Requirements for the plate that holds a foam cutter's two lead sockets beside a table leg:
- Datum: midway between the sockets, on the leg's flat side face, which is the plate's mounting face. x points away from the leg, y up.
- The leg is 40 mm square steel tube and covers x = -62 to -22.
- The sockets sit at x = 0, y = ±30, and point away from the mounting face. Each has an M25 neck, 10 long, with two flats 23 apart, square to x. A 30 mm flange bears from behind, and a nut 5 high and 30 across flats goes on in front.
- The sockets must not turn when a plug is screwed on.
- A lead may be tugged with 100 N along the socket's axis.
- Dry rooms; painted with the frame.

60 are needed a year.

A flat plate does this: one part of it lies on the leg and the other carries the sockets out beside it. It is laser-cut from 3 mm mild steel and welded on. The 10 mm neck less the 5 mm nut leaves 5 for the plate, so 3 mm and its paint fit.

It measures 75 x 104 with 6 mm corners. That puts 31 mm of it on the leg and 22 mm of metal around each socket's centre, enough for the nut's corners at 17.3. A 100 N tug acts 22 mm from the leg's edge: 2,200 N mm on a section of 104 x 3 is 14 MPa.

The holes aren't round. Each is 25.4 across with two flats 23.4 apart, so the socket's own flats stop it turning, with 0.2 of play a side for paint.

CAD program (CadQuery, mm):

```python
"""Socket plate. Welded to the inner face of the near rear leg; its origin is between the sockets, whose flats keep them from turning"""

import cadquery as cq

THICK = 3
SOCKET_Z = (190, 130)
SOCKET_PLATE_W = 75
SOCKET_MARGIN = 22
SOCKET_THREAD = 25
SOCKET_FLATS = 23
SOCKET_PLAY = 0.2

span = SOCKET_Z[0] - SOCKET_Z[1]
height = span + 2 * SOCKET_MARGIN

plate = (
    cq.Workplane("XY")
    .center(SOCKET_MARGIN - SOCKET_PLATE_W / 2, 0)
    .box(SOCKET_PLATE_W, height, THICK, centered=(True, True, False))
    .edges("|Z")
    .fillet(6)
)

# Round holes, cut off at the flats
flats = cq.Workplane("XY").box(
    SOCKET_FLATS + 2 * SOCKET_PLAY, height, THICK, centered=(True, True, False)
)
sockets = (
    cq.Workplane("XY")
    .pushPoints([(0, -span / 2), (0, span / 2)])
    .circle(SOCKET_THREAD / 2 + SOCKET_PLAY)
    .extrude(THICK)
    .intersect(flats)
)

result = plate.cut(sockets)
```
